Eight of these hold the end caps of a pneumatic cylinder to its barrel. The customer's brackets also bolt to them, at the same places.

Depths run from the cap's mounting face:
- The cap has a 13.5 mm counterbore with its seat at 26.5 mm, then an 8.5 mm hole.
- The aluminium barrel starts at 40.5 mm and is tapped M8, 22 mm deep.
- Bracket screws are M8 and reach 16 mm in. Nothing may stand above the face.
- Tightening is from outside, to 9 N m, with an 8 mm hexagon key. The thread in the barrel gets threadlocker, as a bracket screw that is being undone drags the cap screw the same way.
- Each carries about 1,000 N, whether from the cap or the bracket.
- Damp halls, -20 to +80 °C.
- 160,000 a year.

The bracket's thread and the cap's fastener share one axis, so I make the head long and tap it M8. It is 12 mm across and 26 mm long, which leaves its top 0.5 mm below the face.

At 160,000 a year, cold heading wastes little steel: the shank is extruded, the head upset and hollowed, and the outer thread rolled. I use 23MnB4, hardened and tempered to class 8.8, then zinc plated.

The key's socket lies at the mouth of the inner thread. It is 8.1 mm across flats, so an M8 screw passes through it, and 4 mm deep. Twelve points let the key enter every 30°. Thread follows to 18 mm, and the hole ends at 21 mm, with 5 mm of solid metal above the seat.

The shank is 32 mm long, so 18 mm enters the barrel, over two diameters. The torque gives about 9 / (0.2 x 0.008) = 5.6 kN, or 154 MPa on the thread's 36.6 mm², and over five times the working load.

CAD program (build123d, mm):

```python
"""Cap screw. The origin is under the head, which carries the M8 mounting thread."""

from build123d import *

MOUNT_THREAD = 8  # M8 for feet, flanges and clevises
MOUNT_DEPTH = 18
M8_CORE = 6.8
HEAD_D = 12
HEAD_R = 0.7
SOCKET_AF = 8.1  # twelve points; ISO 4762 socket for an 8 mm ISO 2936 hexagon key
SOCKET_DEPTH = 4
SOCKET_MOUTH_D = 10.2
SOCKET_MOUTH_DEPTH = 0.6
HEAD_L = 26
UNDER_HEAD_R = 0.4
SHANK_L = 32  # M8
SHANK_D = 7.2  # blank of the rolled thread
SHANK_PLAIN = 3
MOUNT_HOLE_DEPTH = 21


def half_section(points, rounds=()):
    """A section to revolve about Z, through (radius, z) points; rounds are (point number, radius)."""
    with BuildSketch(Plane.XZ, mode=Mode.PRIVATE) as section:
        with BuildLine():
            Polyline(*points, close=True)
        make_face()
        for k, radius in rounds:
            fillet(section.vertices().sort_by_distance((*points[k], 0))[0], radius)
    return section.sketch


def socket_outline():
    """Twelve points: two hexagons, 30 degrees apart."""
    with BuildSketch(Plane.XY.offset(HEAD_L), mode=Mode.PRIVATE) as outline:
        for turn in (0, 30):
            RegularPolygon(SOCKET_AF / 2, 6, major_radius=False, rotation=turn)
    return outline.sketch


thread, core, mouth = MOUNT_THREAD / 2, M8_CORE / 2, HEAD_L - SOCKET_MOUTH_DEPTH
with BuildPart() as screw:
    revolve(half_section([(0, -SHANK_L), (core, -SHANK_L), (thread, thread - core - SHANK_L), (thread, -SHANK_PLAIN), (SHANK_D / 2, -SHANK_PLAIN),
                          (SHANK_D / 2, 0), (HEAD_D / 2, 0), (HEAD_D / 2, HEAD_L), (SOCKET_MOUTH_D / 2, HEAD_L), (thread, mouth),
                          (thread, HEAD_L - MOUNT_DEPTH), (core, HEAD_L - MOUNT_DEPTH), (core, HEAD_L - MOUNT_HOLE_DEPTH),
                          (0, HEAD_L - MOUNT_HOLE_DEPTH)], [(5, UNDER_HEAD_R), (7, HEAD_R)]))
    extrude(socket_outline(), amount=-SOCKET_DEPTH, mode=Mode.SUBTRACT)

result = screw.part
```
